A quadcopter carries each front motor on an arm that crews replace after a crash. Design that arm; it is wanted for the left and the right side, 2,000 a year in all, preferably as one spare.

Datum: centre of the electronics stack, x to the tail, y outward, mm.

- Motor axis at (-116, 267). Motor up to 50 across, four M4 screws on any circle from 25 to 30, and 13 clear for its shaft end.
- Thrust 70 N upward. A knock on the arm's outer end should not land on the motor.
- The root lies between two flat plates, 7 apart; the upper one's edge runs from (-82, 60) to (-43, 69.5).
- M4 screws pass through both plates at (-47.5, 56), (-78, 35) and (-57, 0). The last is shared with the opposite arm, which meets this one on y = 0.
- The arm must slide out sideways with that shared screw still in place.
- Leave 25 either way in x and 35 in y free about the datum.

The upper plate's edge is 209 mm from the motor axis, so this is a cantilever that needs stiffness at low mass. I rout it from 7 mm carbon-epoxy sheet with most fibres lengthwise.

The arm is about 23 mm wide behind the motor pad and 32 mm wide at 197 mm from the axis. There 70 N gives 13.8 N m / (32 × 7² / 6) = 53 MPa, against 500 MPa for the sheet.

Radial slots 4.4 mm wide take every motor circle from 25 to 30 mm. The pad runs out to a point 49 mm beyond the axis, well past the motor's 25 mm radius, and a window lightens it.

The root ends in a half-round notch for the shared screw, with rounded mouth corners, so the arm slides in and out past it. Beside the notch it butts on its twin. All holes go straight through, so the same piece turned over fits the other side.

CAD program (FreeCAD, mm):

```python
"""Front arm. Serves both sides, turned over; the notch in the end of its root seats on the centre screw.

The origin is on the motor axis, not at the stack; x runs outward along the arm, z up from its underside.
"""

import math
import FreeCAD as App
import Part
from FreeCAD import Vector

ARM = 7
CORNER = 1.6  # least inside radius of a routed outline
M4_CLOSE = 4.1  # the arm joint's holes
FRONT_MOTOR = (-116, 267)
FRONT_ANGLE = 105.5
MOTOR_CIRCLES = (25, 30)  # motor face: 4 x M4 on 25 and on 30
MOTOR_SLOT = 4.4
MOTOR_HOLE = 13
PAD = [(-22, 11.3, 6), (-16.5, 16.5), (-7.5, 19), (-3, 15.5), (3, 15.5), (7.5, 19.5), (40.5, 9.5), (49.5, -4.5, 0.8), (24, -8),
       (20, -17.5), (8.5, -20), (3, -16), (-2, -16), (-7, -20), (-16, -17.5), (-22.5, -11.2, 14)]
PAD_WINDOW = [(19, 9.8), (33.5, 6.5), (37.5, 0.3), (23, 0)]
FRONT_WAIST = [(-135, -11, 200), (-122, 13.3, 200)]
FRONT_ROOT_X, REAR_ROOT_X = -57, 56  # the centre screws
BUTT, NOTCH_LEAD = 13, 0.5  # left and right root butt over this width, round the centre screw; the radius at the mouth of its notch
FRONT_ROOT = [(-50.5, 80), (-46.5, 79), (-44, 73), (-28.5, 43),
              (-32, 41), (-49, 50, 6), (FRONT_ROOT_X + BUTT / 2, 0, 0.5), (FRONT_ROOT_X - BUTT / 2, 0, 0.5), (-68, 25, 10), (-84, 30, 5),
              (-81.5, 70, 20)]
ARM_NUTS = [(-47.5, 56), (102, 49.5)]
ROOT_NUTS = [(FRONT_ROOT_X, 0), (REAR_ROOT_X, 0)]
ARM_STANDOFFS = [(-78, 35), (51.5, 38.5)]


def shape(corners, radius=CORNER):
    """A flat face with rounded corners."""
    points = [Vector(c[0], c[1], 0) for c in corners]
    arcs = []
    for i, p in enumerate(points):
        r = corners[i][2] if len(corners[i]) > 2 else radius
        back = (points[i - 1] - p).normalize()
        ahead = (points[(i + 1) % len(points)] - p).normalize()
        half = back.getAngle(ahead) / 2
        inward = (back + ahead).normalize()
        run = r / math.tan(half)
        arcs.append((p + back * run, p + inward * (r / math.sin(half) - r), p + ahead * run))
    edges = []
    for i, (start, middle, end) in enumerate(arcs):
        edges.append(Part.Arc(start, middle, end).toShape())
        edges.append(Part.LineSegment(end, arcs[(i + 1) % len(arcs)][0]).toShape())
    return Part.Face(Part.Wire(edges))


def on_arm(corners, motor, angle):
    """Places in the frame's plan, measured along and across an arm from its motor axis."""
    c, s = math.cos(math.radians(angle)), math.sin(math.radians(angle))
    return [((x - motor[0]) * c + (y - motor[1]) * s, (y - motor[1]) * c - (x - motor[0]) * s, *r) for x, y, *r in corners]


def motor_slot(angle):
    """A slot along a radius of the motor face, from one screw circle to the other."""
    inner, outer, r = MOTOR_CIRCLES[0] / 2, MOTOR_CIRCLES[1] / 2, MOTOR_SLOT / 2
    wire = Part.Wire([
        Part.LineSegment(Vector(inner, -r, 0), Vector(outer, -r, 0)).toShape(),
        Part.Arc(Vector(outer, -r, 0), Vector(outer + r, 0, 0), Vector(outer, r, 0)).toShape(),
        Part.LineSegment(Vector(outer, r, 0), Vector(inner, r, 0)).toShape(),
        Part.Arc(Vector(inner, r, 0), Vector(inner - r, 0, 0), Vector(inner, -r, 0)).toShape(),
    ])
    return Part.Face(wire).extrude(Vector(0, 0, ARM)).rotated(Vector(0, 0, 0), Vector(0, 0, 1), angle)


def arm(outline, screws, notch):
    part = shape(outline).extrude(Vector(0, 0, ARM))

    # the seam of the notch's cylinder is turned to the open side
    centre = Vector(*notch, 0)
    seat = Part.makeCylinder(M4_CLOSE / 2, ARM, centre).rotated(centre, Vector(0, 0, 1), 180)
    part = part.cut(seat)
    mouth = [e for e in part.Edges
             if e.BoundBox.ZLength > ARM / 2
             and all(abs(math.hypot(v.X - notch[0], v.Y - notch[1]) - M4_CLOSE / 2) < 1e-3 for v in e.Vertexes)]
    part = part.makeFillet(NOTCH_LEAD, mouth)

    cutters = [shape(PAD_WINDOW).extrude(Vector(0, 0, ARM)), Part.makeCylinder(MOTOR_HOLE / 2, ARM)]
    cutters += [motor_slot(45 + 90 * i) for i in range(4)]
    cutters += [Part.makeCylinder(M4_CLOSE / 2, ARM, Vector(*screw, 0)) for screw in screws]
    return part.cut(cutters)


place = lambda corners: on_arm(corners, FRONT_MOTOR, FRONT_ANGLE)
outline = [*PAD, FRONT_WAIST[0], *place(FRONT_ROOT), FRONT_WAIST[1]]

result = arm(outline, place([ARM_NUTS[0], ARM_STANDOFFS[0]]), place(ROOT_NUTS)[0])
Part.show(result)
```
